A toy car of 120 g rolls on two axles carried by a pair of identical rails under its deck. Design the rail. Datum: the middle of its top edge, which touches the deck; x runs to the rear.

- Deck: 3 mm thick, with slots of 7.92 x 2.92 mm centred at x ±32.5.
- Axles: 2 mm steel wire, turning at up to 250 rpm, at x ±38.5 and 10 mm down. The floor is 25 mm down.
- Cross plates: each enters from the side with a tab 7 mm high and 3 mm thick, centred at x ±44, 7.5 mm down.
- A bearer, 3 mm thick, fills the gap between the rails at x -0.5 and hangs in each by a nose 1.8 mm deep, dropped in from above. In assembly it presses down with up to 22 N on one rail.
- No glue; a child pushes it together, and may squeeze the rails with 20 N.
- 100,000 a year.

Each axle carries only about 0.6 N, so hands, not the road, size the rail. It is laser cut from 3 mm plywood.

The middle is a beam 7.5 mm deep, cut to 5.7 mm by the bearer's notch. Resting on its axles, 77 mm apart, it sees 22 x 77 / 4 = 420 N mm there, or 26 MPa. Squeezed between bearer and cross plate, it bends flatwise: 20 x 44 / 4 = 220 N mm on 11 mm³, or 20 MPa. Light plywood with its face grain lengthwise bears about 30, which leaves the notch little to spare.

Toward the ends it deepens to 15 mm, which leaves 3.9 mm of wood below the axle holes and 10 mm to the floor. The holes are 2.2 mm and serve as bearings.

Two 8 mm tabs press into the deck. Two slits in each, one laser pass wide, run 1.5 mm into the rail so that the fingers spring.

CAD program (CadQuery, mm):

```python
"""Side rail."""

import cadquery as cq

PLY = 3  # a pale plywood such as basswood; set to each batch's measured thickness, which all slots follow
KERF = 0.15  # a slit is one pass of the beam
GRIP = 0.08  # slots are this much smaller than their tabs
TAB = 8
PLATE_TAB = 7
TAB_LEAD = 0.3  # chamfer on a tab's corners
SLIT_ROOT = 1.5  # slits reach this far into the plate, so that a tab's fingers spring
TAB_SLITS = (-1.8, 1.8)
CORNER = 2.5
BEARING_D = 2.2  # running hole in the wood
RAIL_L, RAIL_H, BEAM_H, RAIL_LEG = 97, 15, 7.5, 18.5
RAIL_TAB_X = 32.5
CROSS_PLATE_X = 44
AXLE_X, AXLE_DROP = 38.5, 10
BEARER_NOSE = 1.8
BEARER_PLAY = 0.1
CROSS_X = -0.5

slits = [(side * RAIL_TAB_X + at, (PLY - SLIT_ROOT) / 2) for side in (-1, 1) for at in TAB_SLITS]

end, leg = RAIL_L / 2, RAIL_L / 2 - RAIL_LEG

tabs = (
    cq.Workplane("XY")
    .pushPoints([(-RAIL_TAB_X, PLY / 2), (RAIL_TAB_X, PLY / 2)])
    .rect(TAB, PLY)
    .extrude(PLY)
    .edges("|Z and >Y")
    .chamfer(TAB_LEAD)
)

rail = (
    cq.Workplane("XY")
    .polyline([
        (leg, -BEAM_H), (leg, -RAIL_H), (end, -RAIL_H), (end, 0),
        (-end, 0), (-end, -RAIL_H), (-leg, -RAIL_H), (-leg, -BEAM_H),
    ])
    .close()
    .extrude(PLY)
    .edges("|Z")
    .edges("not >Y")
    .fillet(CORNER)
    .union(tabs)
)

rail = (
    rail
    .pushPoints([(-CROSS_PLATE_X, -RAIL_H / 2), (CROSS_PLATE_X, -RAIL_H / 2)])
    .rect(PLY - GRIP, PLATE_TAB - GRIP)
    .cutBlind(PLY)
    # for the bearer's nose, under the deck's edge
    .pushPoints([(CROSS_X, 0)])
    .rect(PLY + BEARER_PLAY, 2 * BEARER_NOSE)
    .cutBlind(PLY)
    .pushPoints([(-AXLE_X, -AXLE_DROP), (AXLE_X, -AXLE_DROP)])
    .circle(BEARING_D / 2)
    .cutBlind(PLY)
    .pushPoints(slits)
    .rect(KERF, SLIT_ROOT + PLY + KERF)
    .cutBlind(PLY)
)

result = rail
```
